- Holds the bearings on which a camera head hangs and turns under its base.
- Heights from the base's underside, up positive; all on the turning axis.
- Base: floor 6 mm thick with a 50 mm bore; four M4 countersunk screws, 16 mm long, come down through it on a 68 mm circle.
- Bearings: two of 25 × 37 × 7 mm with a 5 mm spacer between, upper face at +6 mm.
- Below them a 28 × 35 × 4 mm lip seal on the 28 mm spindle.
- Spindle flange: 46 mm in diameter, from −19.5 to −25.5 mm, turning.
- Head's roof at −25.5 mm, turning.
- Tilting camera pods pass 44 mm from the axis.
- Load: 40 N hanging. Must keep out drips.
- 120 a year; visible, white.

Bearings and spigot have to run true to each other, so the neck is one turned piece of 6061-T6, with both bearing seats and the spigot cut in one chucking.

The bearing stack is 19 mm long and starts at +6 mm, so its 37 mm bore runs down through the spigot to −13 mm. There a 2 mm lip with a 32 mm hole carries the lower outer ring, and with it the head's weight. The seal sits in a 35 mm seat directly beneath.

The lowest 5 mm open to 50 mm. The spindle's flange turns inside, 2 mm clear all round and 0.5 mm below the ceiling, and the skirt hides the joint. The body ends at −24 mm, 1.5 mm above the head.

Outside it measures 86 mm, which passes the pods with 1 mm to spare. The screws reach 10 mm into M4 threads 11 mm deep.

The part in CadQuery (millimetres):

```python
"""Neck."""

import cadquery as cq

BASE_FLOOR = 6
NECK_D = 86
NECK_H = 24
NECK_SPIGOT = 50
NECK_PCD = 68
PAN_SPACER = 5
PITCH = {3: 0.5, 4: 0.7, 5: 0.8, 6: 1, 8: 1.25}
BEARINGS = {"6000": (10, 26, 8), "6805": (25, 37, 7), "6903": (17, 30, 7)}


def tap(body, d, depth):
    """A blind thread, with its tap drill three pitches deeper."""
    for size, deep in [(d, depth), (round(d - PITCH[d], 1), depth + 3 * PITCH[d])]:
        body = (
            body.copyWorkplane(cq.Workplane("XY"))
            .polarArray(NECK_PCD / 2, 45, 360, 4)
            .hole(size, deep)
        )
    return body


PAN_STACK = 2 * BEARINGS["6805"][2] + PAN_SPACER
NECK_LIP = BASE_FLOOR - PAN_STACK
NECK_R = NECK_D / 2
SPIGOT_R = (NECK_SPIGOT - 0.05) / 2

# The (radius, z) points of the turned section
NECK = [
    (25, -NECK_H),
    (NECK_R - 1.5, -NECK_H),
    (NECK_R, -NECK_H + 1.5),
    (NECK_R, 0),
    (SPIGOT_R, 0),
    (SPIGOT_R, BASE_FLOOR - 0.5),
    (SPIGOT_R - 0.5, BASE_FLOOR),
    (19, BASE_FLOOR),
    (18.5, BASE_FLOOR - 0.5),
    (18.5, NECK_LIP),
    (16, NECK_LIP),
    (16, NECK_LIP - 2),
    (17.5, NECK_LIP - 2),
    (17.5, NECK_LIP - 5.5),
    (18, NECK_LIP - 6),
    (25, NECK_LIP - 6),
]

neck = cq.Workplane("XZ").polyline(NECK).close().revolve(360, (0, 0, 0), (0, 1, 0))
neck = tap(neck, 4, 11)

result = neck
```
